This stem opens and shuts the liquid valve of a hand sprayer at up to 3 bar. It sits in water, plant feed or mild cleaner. We need 500,000 a year.

Distances run back along its axis from the rear face of the valve's seat, a rubber washer with a 4.5 mm bore, 2 mm thick:
- Ribs in the housing leave 8.4 mm for whatever closes the seat; liquid flows between them.
- A spring, 7 mm outside and of 0.8 mm wire, bears on a washer at 31.3 mm. It pushes the stem shut with 16 N, and with 20 N when open.
- An O-ring, 3.8 × 1.5 mm, sits in a 6.4 mm gland from 32.8 to 34.6 mm.
- A 4.2 mm guide hole follows, to 36.6 mm.
- A lever's fork, slot 4.6 mm wide, has its rear face at 40.1 mm. It pulls 2.8 mm on a standard 3.2 mm E-clip, 0.6 mm thick.

The stem goes in from the seat's side, through the O-ring.

Since the stem slides wet in a rubber ring, it is brass, C260, which also forms well cold. It is headed from 4 mm wire, far cheaper than turning away an 8 mm bar. Stress relief follows, because cold-worked brass can crack in ammonia, which some cleaners contain.

The 4 mm shank squeezes the O-ring by (1.5 − 1.2)/1.5 = 20%. The head is 8 mm, twice the wire, and runs between the ribs with 0.2 mm a side. Its front is a cone from 3 to 8 mm, which centres itself in the washer's 4.5 mm bore; its back carries the spring.

The stem is 43.3 mm long and ends 1.2 mm behind the clip's groove. That collar shears at only 20 N/(π × 3.2 × 1.2) ≈ 1.7 MPa.

The groove's rear flank is square, since the clip pulls on it. The front flank slopes at 20°, so that the O-ring climbs out of the groove uncut as the stem goes in. A chamfer on the tail opens the ring first.

The part in CadQuery (millimetres):

```python
"""Valve stem: its nose is at z = 0 and its tail points to -Z; the rear face of the seat is at z = -1.4.

STEM_TIP and FORK_X are places along the axis, counted backward from a point 49.6 mm behind the seat's rear face.
"""

from math import radians, tan
import cadquery as cq

STEM_D, STEM_HEAD_D, STEM_NOSE_D = 4, 8, 3
CLIP_BORE = 3.2
CLIP_T = 0.6
STEM_TIP, STEM_CONE, STEM_HEAD_T, STEM_TAIL = -51, 2.7, 1.2, 1.2  # the cone is drawn as far into its seat as the spring sinks it
GROOVE_W, GROOVE_H, GROOVE_LEAD = CLIP_T + 0.05, (STEM_D - CLIP_BORE) / 2, 20  # the clip's groove: its unloaded flank is a lead-in for the O-ring
GROOVE_RAMP = GROOVE_H / tan(radians(GROOVE_LEAD))
FORK_X = -9.5
STEM_L = FORK_X + CLIP_T + STEM_TAIL - STEM_TIP


def stem_blank():
    """r, z of the valve stem without its groove, from the nose back."""
    head = -STEM_CONE - STEM_HEAD_T
    return [(0, 0), (STEM_NOSE_D / 2, 0), (STEM_HEAD_D / 2, -STEM_CONE), (STEM_HEAD_D / 2, head), (STEM_D / 2 + 0.3, head), (STEM_D / 2, head - 0.3),
            (STEM_D / 2, 0.4 - STEM_L), (STEM_D / 2 - 0.3, -STEM_L), (0, -STEM_L)]


groove = (
    cq.Workplane("XZ", origin=(0, 0, STEM_TAIL - STEM_L))
    .polyline([(CLIP_BORE / 2, 0), (STEM_D / 2, 0), (STEM_D / 2, GROOVE_W + GROOVE_RAMP), (CLIP_BORE / 2, GROOVE_W)])
    .close()
    .revolve(360, (0, 0), (0, 1))
)

stem = (
    cq.Workplane("XZ")
    .polyline(stem_blank())
    .close()
    .revolve(360, (0, 0), (0, 1))
    .cut(groove)
)

result = stem
```
